Two sliding jaws of a carton clamp must always move by the same amount in opposite directions. Each carries a toothed rack, and a gear between the racks ties them together. That gear is the task.

- Racks: module 2, 20° pressure angle, 20 mm high, with their pitch lines 20 mm to either side of the gear's axis.
- Axis: a fixed shoulder screw, 12 mm in diameter and 20.2 mm long between its head and the plate above.
- Motion: up to 115° back and forth for each carton, without lubrication in service.
- Load: if one jaw meets the carton first, a full cylinder force of 1,050 N passes from rack to rack.
- A little backlash is allowed, but the mesh must never bind.
- Paper dust is present.
- Need: 600 pieces a year.

Pitch lines 20 mm from the axis and module 2 give 20 teeth and a 44 mm outside diameter. The gear is 20 mm wide, as high as the racks, and keeps 0.2 mm of end play on the shoulder screw.

With 1,050 N on one tooth, the root sees about 1,050 / (20 × 2 × 0.32) = 82 MPa. C45 takes that without hardening. The teeth are cut 0.1 mm thin and the racks' gaps 0.1 mm wide, which gives the mesh its play.

Both racks push the gear the same way, so the axis carries twice the force, 2.1 kN. Steel on steel would wear without grease. The bore is therefore 14 mm, for a pressed-in PTFE-lined bush of 12 mm bore. The pressure on it is 2,100 / (12 × 20) = 9 MPa, which is light for such a bush.

The blank is turned and the teeth are hobbed, which needs no special tool at this module. Blackening finishes it.

The model, in build123d:

```python
"""Jaw pinion."""

import math
from typing import NamedTuple
from build123d import *

Z = Vector(0, 0, 1)
PITCH = {3: 0.5, 4: 0.7, 5: 0.8, 6: 1, 8: 1.25, 10: 1.5, 12: 1.75, 16: 2, 20: 2.5, 24: 3}
LEAD_IN = 0.5
CHAMFER_SLOPE, WINDOW_R = math.tan(math.radians(30)), 5  # the lead-in of a milled bore; the corners of a milled window


class Key(NamedTuple):
    """A parallel key to DIN 6885, with its depths in the shaft and in the hub."""
    wide: float
    high: float
    length: float
    sunk: float
    room: float


SHAFT_KEY, TUBE_KEY = Key(6, 6, 18, 3.5, 2.8), Key(8, 5, 18, 3.1, 2)  # the low form spares a tube's wall
KEYS = {20: SHAFT_KEY, 24: Key(8, 7, 40, 4, 3.3), 32: Key(10, 8, 45, 5, 3.3), 30: TUBE_KEY, 35: TUBE_KEY, 50: TUBE_KEY}


def outline(corners, radius=0):
    """A polygon with its corners rounded to that radius, or to their own third number."""
    with BuildSketch() as flat:
        Polygon(*[corner[:2] for corner in corners], align=None)
        for corner in corners:
            if size := (*corner, radius)[2]:
                fillet(flat.vertices().sort_by_distance(corner[:2])[0], size)
    return flat.sketch


def revolved(points, at=Pos(), radius=0):
    """A solid of revolution from (r, z) corners; radius rounds those that lie off the axis and have no third number."""
    with BuildPart() as solid:
        with BuildSketch(Plane.XZ):
            add(outline([p if p[0] else (*p, 0) for p in points], radius))
        revolve(axis=Axis.Z)
    return at * solid.part


def disc(d, z0, z1, at=Pos()):
    return at * Solid.make_cylinder(d / 2, z1 - z0, Plane.XY.offset(z0))


def block(x0, x1, y0, y1, z0, z1):
    return Solid.make_box(x1 - x0, y1 - y0, z1 - z0, Plane((x0, y0, z0)))


def oval(x0, r0, x1, r1):
    """Two circles on the x axis and the tangents between them."""
    s = (r0 - r1) / (x1 - x0)
    c = math.sqrt(1 - s * s)
    a, b, d, e = (x0 + r0 * s, -r0 * c), (x1 + r1 * s, -r1 * c), (x1 + r1 * s, r1 * c), (x0 + r0 * s, r0 * c)
    with BuildSketch() as flat:
        with BuildLine():
            Line(a, b)
            ThreePointArc(b, (x1 + r1, 0), d)
            Line(d, e)
            ThreePointArc(e, (x0 - r0, 0), a)
        make_face()
    return flat.sketch.face()


def cutter(cut):
    """The room that one feature takes."""
    r = cut.d / 2
    if cut.kind in ("face", "bore"):
        return disc(cut.d, 0, cut.depth)
    if cut.kind == "spigot":
        return disc(cut.span, 0, cut.depth).cut(disc(cut.d, 0, cut.depth))
    if cut.kind == "flat":
        return block(-cut.span / 2, cut.span / 2, -r, r, 0, cut.depth)
    if cut.kind == "keyseat":
        return Solid.extrude(oval(r - cut.span / 2, r, cut.span / 2 - r, r), Z * cut.depth)
    if cut.kind == "window":
        return Solid.extrude(outline([(-cut.span / 2, -r), (cut.span / 2, -r), (cut.span / 2, r), (-cut.span / 2, r)], WINDOW_R).face(), -Z * cut.depth)
    if cut.kind == "chamfer":
        return revolved([(0, -cut.depth - 1), (r - CHAMFER_SLOPE, -cut.depth - 1), (r + cut.depth * CHAMFER_SLOPE, 0), (0, 0)])
    if cut.sink:
        return revolved([(0, 0), (0, -cut.depth), (r, -cut.depth), (r, r - cut.sink / 2), (cut.sink / 2, 0)])
    if cut.through:
        return disc(cut.d, -cut.depth, 0)
    if cut.kind == "drill":
        return revolved([(0, 0), (0, -cut.depth - cut.tip * cut.d), (r, -cut.depth), (r, 0)])
    core, deep = pilot(cut)
    return revolved([(0, 0), (0, -deep - cut.tip * core), (core / 2, -deep), (core / 2, -cut.depth), (r, -cut.depth), (r, 0)])


def pilot(cut):
    """Diameter and depth of the drill that goes before a tap or reamer."""
    return (round(cut.d - PITCH[cut.d], 1), cut.depth + 2.5 * PITCH[cut.d]) if cut.kind == "tap" else (cut.d - 0.3, cut.depth + 1.5)


def machine(cuts):
    """Takes the features out of the part that is being built."""
    if cuts:
        add([place * room for cut in cuts for room in [cutter(cut)] for place in cut.places], mode=Mode.SUBTRACT)


class Round(NamedTuple):
    """A turned shape: steps (diameter, length) from z = 0 upward, outside and in the bore; grooves (diameter, z, width) outside, recesses likewise in the bore."""
    outside: list
    inside: list = []
    grooves: list = []
    recesses: list = []
    mouth: float = 0  # the radius of the bore's upper edge

    @property
    def length(self):
        return sum(length for _, length in self.outside)


def stepped(steps, side=1):
    """The (r, z) corners of a row of steps with a lead-in at every edge; side is -1 in a bore."""
    corners, z = [], 0
    for k, (d, length) in enumerate(steps):
        rises = [side * (d - steps[j][0]) / 2 if 0 <= j < len(steps) else 1 for j in (k - 1, k + 1)]
        a, b = (LEAD_IN if rise > LEAD_IN else 0 for rise in rises)
        corners += [(d / 2 - side * a, z), (d / 2, z + a), (d / 2, z + length - b), (d / 2 - side * b, z + length)]
        z += length
    return list(dict.fromkeys(corners))


def turned(shape, cuts=(), keyway=0):
    """A turned piece, with its milled and drilled features and a keyway toward +x for a shaft of that diameter."""
    with BuildPart() as piece:
        with BuildSketch(Plane.XZ) as half:
            bore = stepped(shape.inside, -1) or [(0, 0), (0, shape.length)]
            lip = (bore[-2][0], shape.length)
            Polygon(*stepped(shape.outside), *([*bore[:-2], lip] if shape.mouth else bore)[::-1], align=None)
            if shape.mouth:
                fillet(half.vertices().sort_by_distance(lip)[0], shape.mouth)
            for side, grooves in ((Align.MIN, shape.grooves), (Align.MAX, shape.recesses)):
                for d, z, width in grooves:
                    with Locations((d / 2, z)):
                        Rectangle(5, width, align=(side, Align.MIN), mode=Mode.SUBTRACT)
        revolve(axis=Axis.Z)
        if keyway:
            add(keyway_room(keyway, 0, shape.length), mode=Mode.SUBTRACT)
        machine(cuts)
    return piece.part


def keyway_room(shaft, z0, z1):
    key = KEYS[round(shaft)]
    return block(0, shaft / 2 + key.room, -key.wide / 2, key.wide / 2, z0, z1)


def involute_flanks(module, teeth, angle, thickness, radii):
    """The points at the given radii on each flank, anticlockwise from a tooth that lies on +x."""
    pitch, angle = module * teeth / 2, math.radians(angle)
    rolled = [math.acos(min(1, pitch * math.cos(angle) / r)) for r in radii]
    flank = [(r, thickness / 2 / pitch + math.tan(angle) - angle - math.tan(a) + a) for r, a in zip(radii, rolled)]
    return [[(r * math.cos(math.tau * k / teeth - side * a), r * math.sin(math.tau * k / teeth - side * a)) for r, a in flank[::side]] for k in range(teeth) for side in (1, -1)]


def toothed_prism(flanks, z0, z1, root=1):
    """Under the flanks the gaps go on toward the centre, to that share of their radius."""
    with BuildPart() as prism:
        with BuildSketch(Plane.XY.offset(z0)):
            with BuildLine():
                add([Edge.make_three_point_arc(*flank[k:k + 3]) for flank in flanks for k in range(0, len(flank) - 1, 2)])
                for k, (a, b) in enumerate(zip(flanks, flanks[1:] + flanks[:1])):
                    Polyline(a[-1], *[Vector(a[-1]) * root, Vector(b[0]) * root] * (k % 2 and root < 1), b[0])
            make_face()
        extrude(amount=z1 - z0)
    return prism.part


RACK_M = 2
PINION_Z = 20
RACK_SIZE = 20
RACK_PLAY = 0.1
PINION = Round([(RACK_M * (PINION_Z + 2), RACK_SIZE)], [(14, RACK_SIZE)])

radii = [RACK_M * (PINION_Z / 2 + k) for k in (-0.6, -0.35, 0, 0.5, 1)]
flanks = involute_flanks(RACK_M, PINION_Z, 20, math.pi * RACK_M / 2 - RACK_PLAY, radii)
with BuildPart() as pinion:
    add(turned(PINION))
    add(toothed_prism(flanks, 0, PINION.length, RACK_M * (PINION_Z / 2 - 1.25) / radii[0]), mode=Mode.INTERSECT)

result = pinion.part
```
